Please design the bar by which one person pushes a 130 kg medical cart. It lies level across the rear of the cart, 965 mm above the floor. Two upright steel plates, each 8 mm thick, carry it. Measured from the bar's middle, the plates' middles are 114 mm to the left and right, and each has a round hole of 32.4 mm for the bar. The worst push is 250 N forward, and it may come from one hand at the very end. People should be able to hold it between the plates or outside them. Stock push-in plugs close the ends. It is wiped with disinfectant every day. We need 60 a year.

A push with one hand at the end sets the strength; hands set the length. I use 32 x 2 mm round tube in mild steel S235, sawn to 440 mm. It passes the plates' 32.4 mm holes with 0.2 mm all round, fits a palm and welds to the steel plates, with which it is powder coated.

The length leaves 220 mm clear between the plates and 102 mm outside each, room for one hand. At the plate's face, 250 N x 102 mm = 25.5 Nm. The tube's section modulus is 1,330 mm³, so the stress is 19 MPa, far below the steel's 235 MPa yield. The open ends take the plugs, and the bar needs no holes or bends.

CAD program (build123d, mm):

```python
"""Handle bar, drawn upright: z runs along it, from its middle."""

from build123d import *

HANDLE_L = 440
HANDLE_D = 32
HANDLE_WALL = 2


def outline(*points, on=Plane.XZ):
    """A closed sketch through points. A third number breaks that corner: a chamfer, or a radius if negative."""
    with BuildSketch(on) as sketch:
        with BuildLine():
            Polyline(*[p[:2] for p in points], close=True)
        make_face()
        for u, v, size in (p for p in points if len(p) == 3):
            corner = sketch.vertices().sort_by_distance((u, v, 0))[0]
            chamfer(corner, size) if size > 0 else fillet(corner, -size)
    return sketch.sketch


def sleeve(bore_r, r, z0, z1, mode=Mode.ADD):
    """A ring or, with no bore, a round bar about z."""
    revolve(outline((bore_r, z0), (r, z0), (r, z1), (bore_r, z1)), Axis.Z, mode=mode)


with BuildPart() as piece:
    sleeve(HANDLE_D / 2 - HANDLE_WALL, HANDLE_D / 2, -HANDLE_L / 2, HANDLE_L / 2)

result = piece.part
```
